Grippers bolt to a robot's wrist by ISO 9409-1-50-4-M6: a 63 mm boss, a 31.5 mm recess, four M6 on a 50 mm circle at 45° and a 6 mm pin hole on that circle at 0°, toward the camera. All angles count from there, anticlockwise as seen from inside the wrist. The plate that offers this face closes the wrist's body, which is 87 mm wide there and has a 64 mm bore 3 mm deep, four M4 threads on a 73 mm circle from 30° on, and a 3 mm pin at 39.5 mm radius at 0°. Inside, a circuit board stands on M3 posts at 22 mm radius (30°, 150°, 270°) and a cable post at 28 mm, 248°. A moulded light ring is bonded to the rim, with a gate stub up to 5 mm wide at 39 mm, 180°; plate and ring are bedded on the body in silicone sealant. The joint behind peaks at 54 N m; the wrist is to be IP54.

Both faces are round and must run true to each other, so I turn the flange from 6061 bar in two chuckings, then drill and tap it from both sides.

For IP54 no tool or board thread may pass through. The plate is 16.1 mm thick from tool face to inner face. The M6 holes end 10.5 mm deep, and the M3 holes for the posts start from the other side. Where they pass each other, about 2.6 mm of metal remains between them.

The rim is 7.4 mm thick with its outer edge rounded by 3.5 mm, and the M4 heads sink 4.2 mm into it, clear of the tool. To pass 54 N m by friction each screw needs 54 / (0.0365 × 0.15 × 4) = 2.5 kN. The 3 mm pin sets the angle to the camera, and a spigot 2.5 mm long centres the flange in the body. A pocket 0.8 mm deep takes the light ring's gate stub, so that the ring lies flat.

The part in CadQuery (millimetres):

```python
"""Tool flange. Z points from the tool into the wrist, X to the camera; z = 0 is the centre of the joint behind, 113.2 from the tool face."""

import math
import cadquery as cq


class Thread:
    def __init__(self, d, depth, point=140):  # point: the angle of its drill
        self.d, self.depth, self.point = d, depth, point


PITCH = {2: 0.4, 2.5: 0.45, 3: 0.5, 4: 0.7, 5: 0.8, 6: 1, 8: 1, 10: 0.75, 12: 0.75, 16: 1.5}
CLEARANCE = {2: 2.4, 2.5: 2.9, 3: 3.4, 4: 4.5, 5: 5.5, 10: 11}
SLIP = 0.02  # radial play of pilots and bonded seats
LEAD_IN = 0.5


class Small:
    """Sizes of the wrist's joints; the flange uses only radius and pilot."""

    radius = 43
    pilot = 32


PILOT_LENGTH = 2.5
SEAM = -99.6
TOOL_RIM = -107
TOOL_FACE = -113.2
LIGHT_GATE = (-39, 0)
GATE_POCKET = (5, 0.8)
TOOL_BOSS, TOOL_RECESS, TOOL_RECESS_DEPTH, TOOL_CIRCLE, TOOL_THREAD, TOOL_PIN, TOOL_PIN_DEPTH = 31.5, 15.75, 6, 25, Thread(6, 8), 6, 7
TOOL_ROUND = 3.5
RIM_SCREWS = 36.5
RIM_START = 30
RIM_SINK = 4.2
RIM_PIN, RIM_PIN_LENGTH, RIM_PIN_AT = 3, 8, (39.5, 0)  # clocks the flange to the camera
IO_POSTS = 22
IO_ANGLES = (30, 150, 270)
IO_THREAD = Thread(3, 7)
TIE_POST_AT = (28, 248)


def polar(radius, angle):
    return radius * math.cos(math.radians(angle)), radius * math.sin(math.radians(angle))


def bolt_circle(radius, count, start):
    return [polar(radius, start + 360 * k / count) for k in range(count)]


def turned(points):
    """A solid of revolution about Z through corners (radius, z)."""
    return cq.Workplane("XZ").polyline(points).close().revolve(360, (0, 0), (0, 1))


def drill_point(d, angle=140):
    return d / 2 / math.tan(math.radians(angle / 2))


def core_hole(thread):
    """Diameter and depth of the hole that is drilled for a blind thread."""
    return round(thread.d - PITCH[thread.d], 2), round(thread.depth + 1.55 * PITCH[thread.d], 2)


def tapped(thread):
    """A blind thread down from z = 0."""
    d, depth = core_hole(thread)
    return turned([(0, 0), (thread.d / 2, 0), (thread.d / 2, -thread.depth), (d / 2, -thread.depth), (d / 2, -depth), (0, -depth - drill_point(d, thread.point))])


def reamed(d, depth):
    """A blind dowel hole down from z = 0."""
    pilot = d - 0.2
    return turned([(0, 0), (d / 2, 0), (d / 2, -depth), (pilot / 2, -depth), (pilot / 2, -depth - 0.6), (0, -depth - 0.6 - drill_point(pilot))])


def place(shape, points, plane):
    """Copies of a shape at each point of a plane."""
    return cq.Workplane(plane).pushPoints(points).eachpoint(lambda loc: shape.val().moved(loc), True)


def above(z):
    """The plane at z as seen from above."""
    return cq.Plane((0, 0, z), (1, 0, 0), (0, 0, 1))


def under(z):
    """The plane at z as seen from below."""
    return cq.Plane((0, 0, z), (1, 0, 0), (0, 0, -1))


def rim_screws():
    return bolt_circle(RIM_SCREWS, 4, RIM_START)


def io_posts():
    return [*(polar(IO_POSTS, angle) for angle in IO_ANGLES), polar(*TIE_POST_AT)]


pilot, top, r = Small.pilot - SLIP, SEAM + PILOT_LENGTH, Small.radius
bulge = TOOL_ROUND * (1 - math.sqrt(0.5))

part = (
    cq.Workplane("XZ")
    .moveTo(0, TOOL_FACE + TOOL_RECESS_DEPTH)
    .lineTo(TOOL_RECESS, TOOL_FACE + TOOL_RECESS_DEPTH)
    .lineTo(TOOL_RECESS, TOOL_FACE + LEAD_IN)
    .lineTo(TOOL_RECESS + LEAD_IN, TOOL_FACE)
    .lineTo(TOOL_BOSS - LEAD_IN, TOOL_FACE)
    .lineTo(TOOL_BOSS, TOOL_FACE + LEAD_IN)
    .lineTo(TOOL_BOSS, TOOL_RIM)
    .lineTo(r - TOOL_ROUND, TOOL_RIM)
    .threePointArc((r - bulge, TOOL_RIM + bulge), (r, TOOL_RIM + TOOL_ROUND))
    .lineTo(r, SEAM)
    .lineTo(pilot, SEAM)
    .lineTo(pilot, top - LEAD_IN)
    .lineTo(pilot - LEAD_IN, top)
    .lineTo(0, top)
    .close()
    .revolve(360, (0, 0), (0, 1))
)

part = (
    part.cut(place(tapped(TOOL_THREAD), bolt_circle(TOOL_CIRCLE, 4, 45), under(TOOL_FACE)))
    .cut(place(reamed(TOOL_PIN, TOOL_PIN_DEPTH), [(TOOL_CIRCLE, 0)], under(TOOL_FACE)))
    .cut(cq.Workplane(above(TOOL_RIM)).pushPoints(rim_screws()).circle(CLEARANCE[4] / 2).extrude(SEAM - TOOL_RIM))
    .cut(cq.Workplane(above(TOOL_RIM - 1)).pushPoints(rim_screws()).circle(4).extrude(RIM_SINK + 1))
    .cut(place(reamed(RIM_PIN, RIM_PIN_LENGTH / 2 + 0.2), [RIM_PIN_AT], above(SEAM)))
    .cut(place(tapped(IO_THREAD), io_posts(), above(top)))
    .cut(cq.Workplane(above(SEAM)).pushPoints([LIGHT_GATE]).circle(GATE_POCKET[0] / 2).extrude(-GATE_POCKET[1]))
)

result = part
```
